- Upright circuit board that joins 24 drives at the front of a disk shelf to four power modules and two I/O modules at the rear.
- Datum: centre line, underside of the shelf.
- Room: 441.6 mm between the walls, from 1.2 to 175.8 mm high.
- A steel bulkhead stands 3.6 mm behind the board and carries the guide pins. Three tabs at each side reach forward past the board's edges, 436.6 mm apart.
- Drive connectors: 20.68 mm right of columns at ±54.75 and ±164.25 mm, 9.55 mm below row middles at 15.85, 44.55, 73.25, 103.75, 132.45 and 161.15 mm.
- Power sockets: right (+164.5 mm) at 15.4 and 103.3 mm high, left (−164.5 mm) at 73.4 and 161.3 mm. Guide pins 33 mm to each side.
- I/O sockets: at +40 mm, 77.2 and 161.6 mm high. Guide pins 35 mm to each side.
- Operator panel's port: on the back, at −208.5 mm, 131 mm high.
- Three dividers, at 0 and ±109.5 mm, offer screw bosses at 30.2, 88.5 and 146.8 mm.
- Carries about 35 A at 12 V and 25 A at 5 V, and two data ports for each drive.
- 33 l/s of cooling air must pass through it.
- 20,000 a year.

The board fills the opening, 435.6 x 173 mm, with 0.5 mm free to the bulkhead's tabs at each side and 0.8 mm at floor and top. Two ports for each of 24 drives, each with a pair in and a pair out, make 96 pairs. These need layers of their own between ground planes, and the two supplies need heavy copper. That leads to a 16-layer FR4 board, 2.4 mm thick.

Air has to cross it, so each column has a set of slots between the drive connectors, in mixed shapes that leave room for tracks. A slot is left out where it would meet a rear socket, its guide pins or the operator panel's port. Two wide ones, up to 68 x 14 mm, stand in every column but the right one, where power sockets take their place. Corners are rounded to 1.2 mm for the router.

Nine 3.2 mm holes take the screws into the dividers. Twelve more take the guide pins' screws, so the board is held right beside the sockets, where plugging forces act.

The part in CadQuery (millimetres):

```python
"""Midplane. Lying flat, its drive side up: y is the height in the chassis."""

import cadquery as cq

SIDES = (1, -1)  # right, left
HEIGHT = 177
T = 1.2
MID = HEIGHT / 2
COLUMN, RIB_T, EDGE_RIB_T = 109.5, 2, 1.3
BAYS_X = [(k - 1.5) * COLUMN for k in range(4)]
DIVIDERS_X = (-COLUMN, 0, COLUMN)
TIERS_Z = (T, MID + T / 2)  # on the floor and on the deck
TRACK = (MID - 1.5 * T - 2 * EDGE_RIB_T - 2 * RIB_T) / 3  # alike in all rows
ROWS_Z = [floor + EDGE_RIB_T + TRACK / 2 + k * (TRACK + RIB_T) for floor in TIERS_Z for k in range(3)]
RIBS = list(zip([T] + [z + TRACK / 2 for z in ROWS_Z], [z - TRACK / 2 for z in ROWS_Z] + [HEIGHT - T]))
RIBS_Z = [sum(rib) / 2 for rib in RIBS]
PLANE_T = 2.4
PLANE_X = 217.8
PLANE_Z = (2, 175)
BOSS_Z = RIBS_Z[1::2]
PLANE_SCREWS = [(x, z) for x in DIVIDERS_X for z in BOSS_Z]
AIR_SLOTS = [  # across a column of bays; two points are opposite corners
    [(-31, 159), (11, 167.5)], [(17, 140), (33.5, 147)], [(-38.5, 75), (-21.5, 82)], [(3, 80), (33, 88)], [(-37.5, 46.5), (-23.5, 52)],
    [(-22.5, 143.5), (-12, 132.5), (11.5, 132.5), (11.5, 143.5)], [(-43, 139.5), (-43, 127.5), (-31, 127.5)],
    [(-18, 47.5), (-6.5, 47.5), (-11, 52), (-18, 52)],
    [(3.5, 53), (3.5, 49.5), (9, 44), (13.5, 44), (13.5, 48), (26, 48), (26, 51), (39, 51), (39, 57.5), (19, 57.5), (14.5, 53)],
    [(-38, 102), (30, 116)], [(-38, 12), (30, 25)],  # where no power socket stands
]
AIR_HOLES = [(u, 112.5) for u in (-31, -15, 11, 15.5, 20, 24.5)] + [(u, 25) for u in (-37.5, -33, -16, 20.5, 25)]  # right column
PANEL_PORT = (-208.5, 131)  # on the back
PIN_OFF = 7
PSU_X = 164.5
PSU_H = 42
SKID = 1.2
PSU_Z = [floor + SKID + PSU_H for floor in TIERS_Z]
POWER_PLUG, POWER_PLUG_SIZE = (0, -29), (52, 8)
IO_Z = (50.6, 135)
STANDOFF_H = 20
BOARD_T = 1.6
BOARD_Z = STANDOFF_H + BOARD_T
IO_PLUG, IO_PLUG_SIZE = (40, BOARD_Z + 5), (56, 10)


def rear_ports():
    """Middles (x, z) of the power and I/O sockets."""
    power = [(s * (PSU_X + POWER_PLUG[0]), z + s * POWER_PLUG[1]) for s in SIDES for z in PSU_Z]
    return power, [(IO_PLUG[0], z + IO_PLUG[1]) for z in IO_Z]


def pins(at, size):
    """Places of the two guide pins that flank a plug."""
    return [(at[0] + s * (size[0] / 2 + PIN_OFF), at[1]) for s in SIDES]


def sockets():
    """Middle and plug size of each rear socket."""
    return [(at, size) for places, size in zip(rear_ports(), (POWER_PLUG_SIZE, IO_PLUG_SIZE)) for at in places]


def guide_pins():
    return [pin for at, size in sockets() for pin in pins(at, size)]


def air_slots():
    """Each column's outlines, less those that would meet a socket or the panel's port."""
    taken = [(at, (w / 2 + PIN_OFF + 4, h / 2 + 2)) for at, (w, h) in sockets()] + [(PANEL_PORT, (6, 6))]
    for x in BAYS_X:
        for slot in AIR_SLOTS:
            (u0, *_, u1), (z0, *_, z1) = sorted(x + u for u, _ in slot), sorted(z for _, z in slot)
            if not any(u0 - w < u < u1 + w and z0 - h < z < z1 + h for (u, z), (w, h) in taken):
                yield [(x + u, z) for u, z in slot] if len(slot) > 2 else [(u0, z0), (u1, z0), (u1, z1), (u0, z1)]


slots = cq.Workplane("XY")
for outline in air_slots():
    slots = slots.polyline(outline).close()
slots = slots.extrude(PLANE_T).edges("|Z").fillet(1.2)

plate = (
    cq.Workplane("XY")
    .box(2 * PLANE_X, PLANE_Z[1] - PLANE_Z[0], PLANE_T, centered=(True, False, False))
    .translate((0, PLANE_Z[0], 0))
)
air_holes = (
    cq.Workplane("XY")
    .pushPoints([(BAYS_X[-1] + u, z) for u, z in AIR_HOLES])
    .circle(3 / 2)
    .extrude(PLANE_T)
)
screw_holes = cq.Workplane("XY").pushPoints(PLANE_SCREWS + guide_pins()).circle(3.2 / 2).extrude(PLANE_T)

result = plate.cut(slots).cut(air_holes).cut(screw_holes)
```
